This plate joins a three-jaw chuck to a 200 mm rotary table. Heights are from the table's face.

**Table:** a 40 mm centre bore, open 4 mm deep. Below it is a Morse 3 socket with a 23.8 mm mouth, which must stay reachable. Six 12 mm T-slots, 60° apart, run from 36 mm radius to the rim and take M10 nuts. There is no access from behind.

**Chuck:** 160 mm across, with a flat back, a recess 130 mm wide and 4 mm deep, and three M8 threads on a 142 mm circle, open only at the back. That back may sit at most 38 mm up.

**Loads:** 150 N m about the axis, 500 N of work hanging 101 mm up when the axis is horizontal, and 80 N m of tipping from the chuck key.

It works in coolant and chips, and is oiled. Make 1,500 a year.

The chuck can only be screwed on from behind, and the table only from the front. The plate therefore goes on the chuck first, and the two are then bolted down from outside the chuck.

Three 11 mm holes at 90 mm radius take M10 screws into the T-slots. Their 16 mm heads clear the chuck by 2 mm and reach 98 mm radius, so the plate is 200 mm across. Three M8 screws sit in counterbores 8.3 mm deep from below, which sinks their heads under the face. The 14 mm plate leaves 5.7 mm beneath them. Holding 150 N m takes 150 / (3 × 0.071) = 704 N of friction at each M8 screw, or 4.7 kN of clamping at 0.15.

A 39.98 mm boss centres in the table and a 129.99 mm register in the chuck. Both are 3.5 mm high, 0.5 mm short of their recesses, so the flat faces seat. The 26 mm bore clears the Morse socket.

Sand-cast iron gives the disc with both steps raised, instead of cutting them from 21 mm plate. The faces and steps are then turned.

The model, in CadQuery:

```python
"""Adapter plate."""

import cadquery as cq

CAP_HOLE = {3: (3.4, 6), 4: (4.5, 8), 6: (6.6, 11), 8: (9, 14), 10: (11, 18)}  # clearance hole, counterbore
SLIP = 0.02
FITTED = 0.01
EDGE = 0.5
TABLE_D = 200
SPINDLE_D = 40
ADAPTER_T, ADAPTER_BORE, ADAPTER_BOSS_H, ADAPTER_SCREW_R = 14, 26, 3.5, 90
CHUCK_ANGLE = 30
REGISTER_D, REGISTER_DEEP, MOUNT_R, MOUNT_TAP, MOUNT_SEAT = 130, 4, 71, (8, 17), 8.3  # plain chuck 160

top = ADAPTER_T + REGISTER_DEEP - 0.5
bore_r = ADAPTER_BORE / 2
boss_r = (SPINDLE_D - SLIP) / 2
table_r = TABLE_D / 2
register_r = (REGISTER_D - FITTED) / 2

plate = (
    cq.Workplane("XZ")
    .polyline([
        (bore_r, -ADAPTER_BOSS_H),
        (boss_r - EDGE, -ADAPTER_BOSS_H),
        (boss_r, -ADAPTER_BOSS_H + EDGE),
        (boss_r, 0),
        (table_r - EDGE, 0),
        (table_r, EDGE),
        (table_r, ADAPTER_T - 0.8),
        (table_r - 0.8, ADAPTER_T),
        (register_r, ADAPTER_T),
        (register_r, top - EDGE),
        (register_r - EDGE, top),
        (bore_r + EDGE, top),
        (bore_r, top - EDGE),
    ])
    .close()
    .revolve(360, (0, 0, 0), (0, 1, 0))
)

# the holes start at the underside, z = 0, and go up; angles run the other way seen from below
underside = cq.Workplane(cq.Plane(origin=(0, 0, 0), xDir=(1, 0, 0), normal=(0, 0, -1)))
plate = (
    plate.copyWorkplane(underside)
    .polarArray(ADAPTER_SCREW_R, 0, 360, 3)
    .hole(CAP_HOLE[10][0])
)
plate = (
    plate.copyWorkplane(underside)
    .polarArray(MOUNT_R, -CHUCK_ANGLE, 360, 3)
    .cboreHole(*CAP_HOLE[MOUNT_TAP[0]], MOUNT_SEAT)
)

result = plate
```
